A delivery robot shows its state by a blue light under the brow of its head. Your part spreads the light of several blue LEDs, so that people see an even field and no points.

Datum: the front face of a steel bracket, at the LED board's middle; mm. The board is 90 wide and 20 high, and its face stands 11 forward. The bracket has 4 mm holes 58 to the left and right, for 3.5 x 13 thread-forming screws from behind. The head's opening is a trapezium: 20 below the datum it is 184 wide, 24 above it 112 wide, with upper corners of radius 10. Those are your outer sizes at the bracket; the opening is 0.6 larger at the sides and the top. Over the light the brow ends 38.3 forward, and your part must stay behind it.

It carries no load, but it is wiped and sometimes knocked. One per robot, 1,000 a year.

An open-backed cap over the LED board, moulded in one piece, gives lens, side walls and screw bosses together. Opal polycarbonate, dyed blue, scatters the light and stands knocks. The wall is 2 mm.

Distance does as much as the opal. At the board's height the outer face is 26 mm forward, so the light has about 13 mm to spread between board and wall.

With the board in the brief, that serves the middle only, and the field isn't even. At this height the face is 150 mm wide and the board 90. At ±58, 13 mm past the board's ends, the direct light is down to about a tenth of the middle's, and it falls further toward the sides. Up the middle it is down to about a fifth near the face's top and a third near its foot, since the face is 44 mm high and the board 20.

The board must change before the part is made, so its designer is asked for a trapezium from 16 mm below the datum to 18 above it, 166 wide at its foot and 110 at its top, with 8 mm holes at ±58 for the bosses. That leaves about 3 mm to the cap's sides. Its fixings and its plug stay where they are. It needs four rows of LEDs, 14 and 6 mm below the datum and 6 and 16 above it, which clear the holes. The LEDs are about 7 mm apart in each row and go out to its ends. The top row, furthest from the wall, must be four times as bright as the others. The last LED at each end must be twice as bright as its neighbours in the top and bottom rows, and four times in the two middle ones. The robot's model still has the small board, and until the new one replaces it, the field stays uneven.

Each LED gives a point of the wall direct light in proportion to cos a × cos b / r², where r is the distance, and a and b are the ray's angles to the normals of board and wall. Summed over the four rows, without the bosses' shadows, that is about three quarters of the peak in the middle at the datum's height, and about 0.8 at ±58. It is about 0.6 near the face's top, 0.7 near its foot, and half at the sides and upper corners. It changes gradually, with no points. Apart from the bosses' places, only the last few millimetres of the lower corners are darker.

The bosses stand among the LEDs. Each keeps direct light off a spot 6.7 mm wide at ±58, which gets only what comes through the boss's own opal, and it shades the wall round it. Dim spots may show there, so the new board must be tried behind a first moulding before its LEDs are settled.

The face leans 24° and looks slightly down. Its top reaches 36.7 mm forward, 1.6 mm behind the brow, which shields it from knocks. The sides have 1° of draft toward the front, so the part leaves the mould that way.

Two 6 mm bosses at ±58 pass through the larger board's holes, with 0.8 mm to spare all round. They are cored for thread-forming screws from behind, so nothing shows in front except the lit face.

The part in FreeCAD (millimetres):

```python
"""Diffuser, in the robot's coordinates: -y is forward, z is up from the floor. The brief's datum is at (0, -230, 873)."""

import math
import FreeCAD as App
import Part
from FreeCAD import Vector

PILOT = 2.8
BOSS_D = 7
HEAD_FRONT = -270
HEAD_Z = 852
LIGHT_FOOT, LIGHT_HEAD, LIGHT_TOP, LIGHT_WALL = 92, 56, 897, 2
BRACKET_Y = -230
LIGHT_Z = 873
DIFFUSER_SCREWS = (-58, 58)
AHEAD = Vector(0, -1, 0)


def lean(height, degrees=1.0):
    return height * math.tan(math.radians(degrees))


def outline(corners, inset, y):
    """A convex polygon at y with round corners (x, z, radius), counter-clockwise seen from the front, moved in by inset."""
    count = len(corners)
    points = [Vector(x, y, z) for x, z, _ in corners]
    ways = [(points[(k + 1) % count] - points[k]).normalize() for k in range(count)]
    ends = []
    for k, (point, corner) in enumerate(zip(points, corners)):
        before, after = ways[k - 1], ways[k]
        turn = before.getAngle(after)
        half = turn / 2
        point = point + (after - before) * (inset / math.sin(turn))
        radius = max(corner[2] - inset, 0.6)
        crest = point + (after - before).normalize() * (radius * (1 / math.cos(half) - 1))
        reach = radius * math.tan(half)
        ends.append((point - before * reach, crest, point + after * reach))
    edges = []
    for k, (start, crest, end) in enumerate(ends):
        edges.append(Part.Arc(start, crest, end).toShape())
        edges.append(Part.LineSegment(end, ends[(k + 1) % count][0]).toShape())
    return Part.Wire(edges)


def mirrored(half):
    """The corners of a symmetric outline from those of its right half."""
    return half + [(-u, v, radius) for u, v, radius in reversed(half)]


def rod(start, way, diameter, length, draft):
    """A round body from start along way; with draft it widens as it goes."""
    return Part.makeCone(diameter / 2, diameter / 2 + lean(length, draft), length, start, way)


def pilot(start, way, depth):
    """A cored hole for a thread-forming screw; it has its nominal size half way along the thread."""
    return rod(start, way, PILOT + 0.1, depth, -0.6)


LIGHT = mirrored([(LIGHT_FOOT, HEAD_Z + 1, 3), (LIGHT_HEAD, LIGHT_TOP, 10)])
FACE_POINT = Vector(0, HEAD_FRONT + 3, LIGHT_TOP)
FACE_NORMAL = Vector(0, -1, -lean(1, 24)).normalize()


def diffuser_body(wall=0):
    body = Part.makeLoft([
        outline(LIGHT, wall, BRACKET_Y + wall),
        outline(LIGHT, wall + lean(40), HEAD_FRONT),
    ], True, True)
    front = Part.makeBox(400, 400, 100, Vector(-200, -200, 0))
    front.Placement = App.Placement(
        FACE_POINT - FACE_NORMAL * wall, App.Rotation(Vector(0, 0, 1), FACE_NORMAL)
    ) * front.Placement
    return body.cut(front)


screws = [Vector(x, BRACKET_Y, LIGHT_Z) for x in DIFFUSER_SCREWS]

diffuser = diffuser_body().cut(diffuser_body(LIGHT_WALL))
boss_limit = diffuser_body(LIGHT_WALL / 2)
for screw in screws:
    diffuser = diffuser.fuse(rod(screw, AHEAD, BOSS_D - 1, 40, 0.8).common(boss_limit))
diffuser = diffuser.removeSplitter()
for screw in screws:
    diffuser = diffuser.cut(pilot(screw, AHEAD, 24))

result = diffuser.removeSplitter()
Part.show(result)
```
